- Side plate of the belt conveyor that carries the film tube; the pair stands 260 apart inside.
- Datum: the drive drum's axis, x along the belt, z up.
- End rollers: (-640, 228) and (865, 228). Snub rollers: (±55, 184), each to shift 8 either way along x. All have M6 end threads.
- Belt surface: z = 250. Cover sheets 2 thick lie on the plates, level with it, each held by M4 screws in the plate's top edge at x = -322 and 790.
- Side guides stand on the sheets: M5 screws through both into the top edge at x = -190, 260 and 710.
- Belt bed: fixed by M6 screws at (-447.5, 229.7) and (672.5, 229.7).
- Wall stand-offs, 30 across, with M8 end threads: (-360, 156), (360, 156), (780, 156), (160, -120).
- Drum shaft: 20. One plate takes its bearing flange (four M5 on a 73 circle), the other its gear motor (four M6, 84 square).
- Cover over the drum's bearing: M4 screws at (136, -90) and (136, 100).
- Motor torque: up to 60 N m on an 80 mm drum.
- 24 a year, dry hall.

Peak belt pull is 60 / 0.04 = 1500 N. That is little for a 10 mm aluminium plate; the thickness serves the threads for motor, bearing, guard, cover sheets and side guides, the last two of which go into the plate's top edge.

The plate is a band 103 high with a lobe reaching 150 below the drum's axis. The band covers the rollers and returning belt. The lobe carries drum, motor and the low stand-off, and keeps the motor out of the packs' way. The band's top lies at 248, so 2 mm sheets end level with the belt.

Slots 23.5 x 7.5 let the snub rollers move 8 each way to tension the belt. A 34 hole clears the shaft.

Without a guard the pair is open below and at both ends of the lobe, and a hand can reach in to where the belt runs onto the snub rollers. So the lobe's two upright edges have M4 threads, 10 deep, at z = -100 and 100, for a sheet guard round the lobe that ends 8 or less under the returning belt. The nearer snub roller comes within 37 of the sheet: ISO 13857 asks for 20 behind a slot up to 8 wide, but 80 behind one up to 10.

The guard is asked of the designer of the conveyor's covers: 2 mm sheet, 280 wide on the lobe's edges, and 256 where it rises between the bands to z = 198, 6 under the belt. The conveyor must not run before it is fitted.

Both plates carry the holes for bearing and motor, so one laser program makes either side. Anodising keeps the aluminium from marking cloths and film.

The part in build123d (millimetres):

```python
"""Deck side. The drum's axis lies at x = 1240, z = 680, and the middle of the plate's thickness at y = 0."""

from collections import namedtuple
from math import cos, radians, sin
from build123d import *

def both(half, middle=0):
    return middle - half, middle + half


def polar(r, angle):
    return r * cos(radians(angle)), r * sin(radians(angle))


def spread(first, last, count):
    return [first + (last - first) * k / (count - 1) for k in range(count)]


WORK_H = 930
RIVET_HOLE = {5: 7, 6: 9, 8: 11}  # walls thinner than a screw's diameter take a rivet nut
PITCH = {3: 0.5, 4: 0.7, 5: 0.8, 6: 1, 8: 1.25, 10: 1.5, 12: 1.75, 16: 2, 22: 1}
CLEARANCE = {3: 3.4, 4: 4.5, 5: 5.5, 6: 6.6, 8: 9, 10: 11, 12: 13.5}
HEADS = {"cap": {3: (5.5, 3, 2.5), 4: (7, 4, 3), 5: (8.5, 5, 4), 6: (10, 6, 5), 8: (13, 8, 6), 10: (16, 10, 8), 12: (18, 12, 10)}}  # ISO 4762: across, high, key
HEADS["button"] = {4: (7.6, 2.2, 2.5), 5: (9.5, 2.75, 3), 6: (10.5, 3.3, 4), 8: (14, 4.4, 5)}  # ISO 7380
HEADS["set"] = {5: (5, 0, 2.5), 6: (6, 0, 3), 8: (8, 0, 4)}  # ISO 4026
ROLLER_D = 40
DRUM_D = 80
TAKE_UP = 8  # a belt's snub roller can be set this far each way
TRACK_W = 260
SIDE_T = 10
BELT_T = 2
TRACK_Y = TRACK_W / 2 + SIDE_T
ROLLER_Z = WORK_H - BELT_T - ROLLER_D / 2
DRIVE_HOLES = 42
DECK_X = (818, 2130)
DECK_ROLLER_X, DECK_DRUM_AT_XZ, SNUB_SPAN, SNUB_Z = (600, 2105), (1240, 680), 55, 864
DECK_WHEELS = [(DECK_ROLLER_X[0], ROLLER_Z, 20), (DECK_DRUM_AT_XZ[0] - SNUB_SPAN, SNUB_Z, -20), (*DECK_DRUM_AT_XZ, DRUM_D / 2), (DECK_DRUM_AT_XZ[0] + SNUB_SPAN, SNUB_Z, -20), (DECK_ROLLER_X[1], ROLLER_Z, 20)]
OUT_ROLLER_X = (-1082, 285)
CUT = Mode.SUBTRACT
WAYS = {"+x": (1, 0, 0), "-x": (-1, 0, 0), "+y": (0, 1, 0), "-y": (0, -1, 0), "+z": (0, 0, 1), "-z": (0, 0, -1)}
ACROSS = {"+x": "+y", "-x": "-y", "+y": "-x", "-y": "+x", "+z": "+x", "-z": "+x"}
Screws = namedtuple("Screws", "head d length grip places sunk nut", defaults=[0, False])


def at(x, y, z, way="+z", turn=0):
    """A place whose z points that way; where that way is level, its y points up."""
    return Plane((x, y, z), WAYS[ACROSS[way]], WAYS[way]).location * Rot(0, 0, turn)


def grid(xs, ys, zs, way="+z", turn=0):
    xs, ys, zs = (v if hasattr(v, "__iter__") else [v] for v in (xs, ys, zs))
    return [at(x, y, z, way, turn) for x in xs for y in ys for z in zs]


def bolt_circle(d, count, z, way="+z", start=0):
    return [at(*polar(d / 2, start + 360 * k / count), z, way) for k in range(count)]


def each(frames, *places):
    return [frame * place for frame in frames for place in places]


def spot(place, x=0, y=0, z=0):
    return tuple(round(v, 9) for v in (place * Pos(x, y, z)).position)


def heading(place):
    return tuple(round(v, 6) for v in place.z_axis.direction)


def plane(axis, offset):
    return axis.offset(offset) if isinstance(axis, Plane) else {"x": Plane.YZ.offset(offset), "y": Plane.XZ.offset(-offset), "z": Plane.XY.offset(offset)}[axis]


def outline(on, points):
    """A closed sketch through points (u, v) or (u, v, corner radius)."""
    with BuildSketch(on) as sketch:
        Polygon(*[p[:2] for p in points], align=None)
        for p in points:
            if len(p) > 2:
                fillet(sketch.vertices().sort_by_distance((*p[:2], 0))[0], p[2])
    return sketch.sketch


def prism(axis, start, end, *points, mode=Mode.ADD):
    extrude(outline(plane(axis, start), points), amount=end - start, dir=axis.z_dir if isinstance(axis, Plane) else WAYS["+" + axis], mode=mode)


def pad(axis, start, end, w, h, r, *centres, mode=Mode.ADD):
    """Rectangles w x h with corner radius r, extruded along the axis."""
    with BuildSketch(plane(axis, start)) as sketch:
        with Locations(*centres or [(0, 0)]):
            RectangleRounded(w, h, r) if r else Rectangle(w, h)
    extrude(sketch.sketch, amount=end - start, dir=WAYS["+" + axis], mode=mode)


def rod(axis, start, end, d, *centres, mode=Mode.ADD):
    with BuildSketch(plane(axis, start)) as sketch:
        with Locations(*centres or [(0, 0)]):
            Circle(d / 2)
    extrude(sketch.sketch, amount=end - start, dir=WAYS["+" + axis], mode=mode)


def bore(axis, start, end, d, *centres):
    rod(axis, start, end, d, *centres, mode=CUT)


def tapped(d, depth, *places):
    """Threads down from these places, with the core hole two pitches deeper."""
    with Locations(*places):
        for across, deep in ((d, depth), (round(d - PITCH[d] + 0.001, 1), depth + 2 * PITCH[d])):
            Cylinder(across / 2, deep, align=(Align.CENTER, Align.CENTER, Align.MAX), mode=CUT)


def screws_in(part, places, screws, depths):
    """Those screws that pass through a copy of the piece at one of these depths, in the piece's own frame."""
    box, found = part.bounding_box(), {}
    spans = list(zip(box.min, box.max))
    for local in (place.inverse() * screw for place in places for screw in screws.places):
        head, way = tuple(local.position), heading(local)
        if any(all(low < v - depth * w < high for (low, high), v, w in zip(spans, head, way)) for depth in depths):
            found[tuple(round(v + 0.013, 1) for v in head + way)] = local
    return list(found.values())


def clearance_holes(part, places, *patterns):
    for screws in patterns:
        with Locations(*screws_in(part, places, screws, spread(0.5, screws.grip - 0.5, 9))):
            Cylinder(CLEARANCE[screws.d] / 2, screws.grip, align=(Align.CENTER, Align.CENTER, Align.MAX), mode=CUT)
            if screws.sunk:
                Cylinder(HEADS[screws.head][screws.d][0] / 2 + 1, screws.sunk, align=(Align.CENTER, Align.CENTER, Align.MIN), mode=CUT)


def thread_depth(screws):
    return screws.length - screws.grip + 2 * PITCH[screws.d]


def tapped_holes(part, places, *patterns):
    """Where the drill would break out behind, the thread goes right through; a thin wall gets the hole for a rivet nut."""
    solid = part.solid()
    for screws in patterns:
        holes, depth = each(screws_in(part, places, screws, [screws.grip + 1]), Pos(0, 0, -screws.grip)), thread_depth(screws)
        if screws.nut:
            with Locations(*holes):
                Cylinder(RIVET_HOLE[screws.d] / 2, 2 * screws.d, align=(Align.CENTER, Align.CENTER, Align.MAX), mode=CUT)
            continue
        point = depth + 2 * PITCH[screws.d] + 0.3 * screws.d
        blind = [solid.is_inside(spot(hole, 0.4 * screws.d, 0.3 * screws.d, -point)) for hole in holes]
        for kind in set(blind):
            tapped(screws.d, depth if kind else point, *[hole for hole, b in zip(holes, blind) if b == kind])


DECK_STAND_OFFS = grid((880, 1600, 2020), TRACK_Y, 836, "+y") + grid(1400, TRACK_Y, 560, "+y")
DECK_SIDE_AT = grid(0, both(TRACK_Y - SIDE_T / 2), 0)
DECK_SIDE_SCREWS = Screws("button", 8, 20, 10, each(DECK_STAND_OFFS, at(0, 0, -SIDE_T, "-z")))
BELT_BED_AT = [Pos(sum(DECK_ROLLER_X) / 2, 0, WORK_H - BELT_T - 0.3)]
DECK_BED_SCREWS = Screws("button", 6, 25, 10, each(BELT_BED_AT[:1], *grid((-560, 560), -TRACK_Y, -18, "-y"), *grid((-560, 560), TRACK_Y, -18, "+y")), nut=True)
DECK_ROLLERS = [at(x, -TRACK_W / 2, z, "+y") for x, z, r in DECK_WHEELS if abs(r) == ROLLER_D / 2]
DECK_DRUM = at(DECK_DRUM_AT_XZ[0], -TRACK_W / 2, DECK_DRUM_AT_XZ[1], "+y")
DECK_DRUM_FLANGE = DECK_DRUM * at(0, 0, -SIDE_T, "-z")
DECK_DRUM_FLANGE_SCREWS = Screws("button", 5, 16, 8, each([DECK_DRUM_FLANGE], *bolt_circle(73, 4, 8, start=45)))
DECK_DRUM_DRIVE = DECK_DRUM * at(0, 0, TRACK_W + SIDE_T, turn=0)
DECK_DRUM_DRIVE_SCREWS = Screws("cap", 6, 20, 10, each([DECK_DRUM_DRIVE], *grid(both(DRIVE_HOLES), both(DRIVE_HOLES), 10)))
DECK_ROLLER_SCREWS = Screws("button", 6, 16, 10, each(DECK_ROLLERS, at(0, 0, -SIDE_T, "-z"), at(0, 0, TRACK_W + SIDE_T)))
DECK_DRIVE_COVER_AT = [Pos(DECK_DRUM_AT_XZ[0], -TRACK_Y, 560)]
DECK_DRIVE_COVER_SCREWS = Screws("button", 4, 10, 2, each(DECK_DRIVE_COVER_AT, *grid(136, -2, (30, 220), "-y")))
DECK_SHEET_SCREWS = Screws("button", 4, 10, 2, grid(spread(DECK_X[0] + 100, DECK_X[1] - 100, 2), both(TRACK_Y - 5), WORK_H))
SIDE_GUIDE_AT = [at(1500, side * (TRACK_Y - 5), WORK_H, turn=90 - 90 * side) for side in (-1, 1)]
SIDE_GUIDE_SCREWS = Screws("button", 5, 16, 4, each(SIDE_GUIDE_AT, *grid((-450, 0, 450), 0, 2)))
OUT_BED = Pos(sum(OUT_ROLLER_X) / 2, 0, WORK_H - BELT_T - 0.3)
BELT_BED_AT += [OUT_BED]

with BuildPart() as p:
    top, (x, z) = WORK_H - 2, DECK_DRUM_AT_XZ
    prism("y", *both(SIDE_T / 2), (580, top, 10), (580, 825, 10), (x - 120, 825), (x - 120, 530, 10), (x + 245, 530, 10), (x + 245, 825), (DECK_X[1] - 3, 825), (DECK_X[1] - 3, top))
    bore("y", *both(SIDE_T), 34, (x, z))
    pad("y", *both(SIDE_T), 2 * TAKE_UP + 7.5, 7.5, 3.6, (x + SNUB_SPAN, SNUB_Z), (x - SNUB_SPAN, SNUB_Z), mode=CUT)
    clearance_holes(p.part, DECK_SIDE_AT, DECK_SIDE_SCREWS, DECK_BED_SCREWS, DECK_ROLLER_SCREWS)
    tapped_holes(p.part, DECK_SIDE_AT, DECK_DRUM_FLANGE_SCREWS, DECK_DRUM_DRIVE_SCREWS, DECK_DRIVE_COVER_SCREWS, DECK_SHEET_SCREWS, SIDE_GUIDE_SCREWS)
    tapped(4, 10, *grid(x - 120, 0, both(100, z), "-x"), *grid(x + 245, 0, both(100, z), "+x"))  # for the guard round the lobe

result = p.part
```
